Steel sheets of up to 150 kg run against a sprung pad, and this part is the pad's backing, to which a rubber face is glued. Heights are from the floor, widths from the pad's centre line. Four 20 mm rods with M12 threads in their ends meet it at 135 mm either side, at heights of 870 and 1,165; a damper's M8 stud meets it on the centre line at 1,118, where the sheets strike with up to 0.93 kN. Falling sheets must be guided down toward a pallet whose top is at 680 and which passes underneath. On both sides, support rollers swing about axes 310 mm out at height 1,065, sweeping a radius of 137 mm. Ten are needed a year.

The pad should be wide and tall to guide the sheets down, but the swinging rollers come within 173 mm of its centre line. This gives the plate a waist. It is 400 wide from 705 up to 920, narrows to 310 at 965 and stays so up to 1,215. The rollers pass the narrow part with 18 mm to spare. The lower edge clears the pallet by 25.

Laser cutting suits this outline, in 15 mm S235 with corners rounded to 20.

The rod holes are 13.5 across for M12, and the damper's hole is 9 for M8. With the rods already in their guides, the bolts are tightened last and the plate settles where nothing binds. That is cheaper in effort than boring four holes to match the guides exactly.

The model, in FreeCAD:

```python
"""Pad plate, drawn lying flat: heights from the floor run along y, the thickness along z. Its bolts are tightened with the rods in their bushes, which lines the rods up."""

import FreeCAD as App
import Part
from FreeCAD import Vector

CLEAR = {4: 4.5, 5: 5.5, 6: 6.6, 8: 9, 10: 11, 12: 13.5, 16: 17.5, 20: 22}
MEDIUM = 15
PIVOT_Z = 1065
SUPPORT_OFFSET = 33
SUPPORT_D = 40
PASS_Z = PIVOT_Z + SUPPORT_OFFSET + SUPPORT_D / 2  # the sheets run in at this height
ROD_X, ROD_ZS = 135, (870, 1165)
RODS = [(s * ROD_X, z) for s in (-1, 1) for z in ROD_ZS]
PAD_W = 400
PAD_WAIST = 310
PAD_Z0 = 705
PAD_Z1 = 1215
PAD_R = 20
WAIST_Z = 965


def flat(corners, radius, t):
    """A plate through corners (x, y), rounded to this radius, about z = 0."""
    points = [Vector(x, y, -t / 2) for x, y in corners]
    face = Part.Face(Part.makePolygon(points + points[:1]))
    solid = face.extrude(Vector(0, 0, t))
    upright = [e for e in solid.Edges if e.BoundBox.ZLength > t / 2]
    return solid.makeFillet(radius, upright)


def drill(shape, d, *spots):
    """Holes through the plate at spots (x, y)."""
    holes = [Part.makeCylinder(d / 2, MEDIUM + 2, Vector(x, y, -MEDIUM / 2 - 1)) for x, y in spots]
    return shape.cut(holes)


PAD_SIDE = [(PAD_W / 2, PAD_Z0), (PAD_W / 2, WAIST_Z - (PAD_W - PAD_WAIST) / 2), (PAD_WAIST / 2, WAIST_Z), (PAD_WAIST / 2, PAD_Z1)]
PAD = PAD_SIDE + [(-x, z) for x, z in PAD_SIDE[::-1]]

plate = flat(PAD, PAD_R, MEDIUM)
plate = drill(plate, CLEAR[12], *RODS)
plate = drill(plate, CLEAR[8], (0, PASS_Z))

result = plate
Part.show(result)
```
